The worm raises a crawler's camera head and must hold it there with the power off. Distances are from its middle, forward positive.
- It drives a stock throated bronze sector: module 1.5, 32 teeth to the turn, 14 wide, made for a right-hand single-start worm of 18 mm pitch diameter, axes 33 apart.
- Two angular contact bearings, 8 × 22 × 7, with inner faces at ±17; a 0.2 shim goes inside the rear one. They take the thrust.
- A spur gear from 28 to 34, bore 6 with a flat 2.5 from the axis, kept by a 6 mm circlip.
- Thrust: 330 N in normal lifting, 1,100 N when the head is knocked.
- Runs in grease inside a sealed hull.
- One per machine, 60 a year.

A single start on 18 mm gives a lead angle of 4.8 degrees. The load can't turn it back as long as friction stays above about 0.08, which greased steel on bronze should give at rest; I'd still test it under vibration.

Shaft and thread are one piece of 42CrMo4, turned and thread-cut from pre-hardened bar, with the flanks polished to spare the softer bronze. One piece also lets the thrust go straight from thread to shoulder. The necks beside the thread are 12 across and end in shoulders against the bearings' inner rings, 2 mm high all round.

The thread is 26 long. Both ends are chamfered 3.5, to just below the root, so that it runs out blunt and not in a knife edge that would score the sector; 19 mm keep full depth. Ahead of the front journal the shaft drops to 6 mm with a flat, which drives the gear without a key.

The model, in CadQuery:

```python
"""Worm. Right-hand worm on its shaft, whose shoulders pass the thrust to the bearings; +z points forward, and a groove passes +x at z = 0."""

import cadquery as cq
from math import pi, radians, tan

CIRCLIP = {6: (0.7, 5.7, 0.8, 1.3, 2.7), 9: (1, 8.6, 1.1, 1.7, 3.3), 10: (1, 9.6, 1.1, 1.8, 3.3)}  # DIN 471: thickness, groove, slot, width, lug
B708 = (8, 22, 7)
SLIP = 0.02
TIGHT = 0.01  # added to the journals' diameter, for a light press fit in the bearings
WORM_MODULE = 1.5
WORM_PD = 18
WORM_L = 26
WORM_NECK = 12
WORM_CHAMFER = 3.5  # at both ends, to below the root, so that the thread runs out blunt
WORM_SHOULDER, WORM_SHIM, WORM_SEAT = 17, (8, 14, 0.2), (6, 2.5)  # the shim takes up the bearings' play; the gear's seat: diameter, flat
LIFT_FACE = (28, 34)


def half_section(*corners):
    """Half a turned section from (diameter, z) corners; a third number chamfers that corner."""
    points, plain = [], [cq.Vector(c[0] / 2, c[1]) for c in corners]
    for k, (corner, here) in enumerate(zip(corners, plain)):
        ends = (plain[k - 1], plain[(k + 1) % len(plain)])
        points += [here + (end - here).normalized() * corner[2] for end in ends] if len(corner) > 2 else [here]
    return cq.Workplane("XZ").polyline([(p.x, p.y) for p in points]).close()


WORM_BEARING = WORM_SHOULDER + B708[2]  # outer face of each bearing, from the worm's middle

clip, lead, journal, seat = CIRCLIP[WORM_SEAT[0]], pi * WORM_MODULE, B708[0] + TIGHT, WORM_SEAT[0] - SLIP  # journals m5
tip, root, rear, (step, face) = WORM_PD + 2 * WORM_MODULE, WORM_PD - 2.5 * WORM_MODULE, WORM_SHIM[2] - WORM_SHOULDER, LIFT_FACE
gap = lambda d: lead / 4 + (d - WORM_PD) / 2 * tan(radians(20))
groove = half_section((root, -gap(root)), (tip + 0.4, -gap(tip + 0.4)), (tip + 0.4, gap(tip + 0.4)), (root, gap(root)))
turn = groove.sweep(cq.Wire.makeHelix(lead, lead, WORM_PD / 2), isFrenet=True, transition="transformed")

worm = half_section(
    (0, -WORM_BEARING), (journal, -WORM_BEARING, 0.3), (journal, rear), (WORM_NECK, rear), (WORM_NECK, -WORM_L / 2), (tip, -WORM_L / 2, WORM_CHAMFER),
    (tip, WORM_L / 2, WORM_CHAMFER), (WORM_NECK, WORM_L / 2), (WORM_NECK, WORM_SHOULDER), (journal, WORM_SHOULDER), (journal, step, 0.3), (seat, step),
    (seat, face), (clip[1], face), (clip[1], face + clip[2]), (seat, face + clip[2]), (seat, face + 2, 0.3), (0, face + 2),
).revolve(360, (0, 0), (0, 1))
for k in range(-4, 3):
    worm = worm.cut(turn.rotate((0, 0, 0), (0, 0, 1), 90).translate((0, 0, (k + 0.25) * lead)))
worm = worm.cut(
    cq.Workplane("XY", origin=(WORM_SEAT[1] - SLIP, 0, step)).box(2, journal, face, centered=(False, True, False))  # the gear drives by this flat
)

result = worm
```
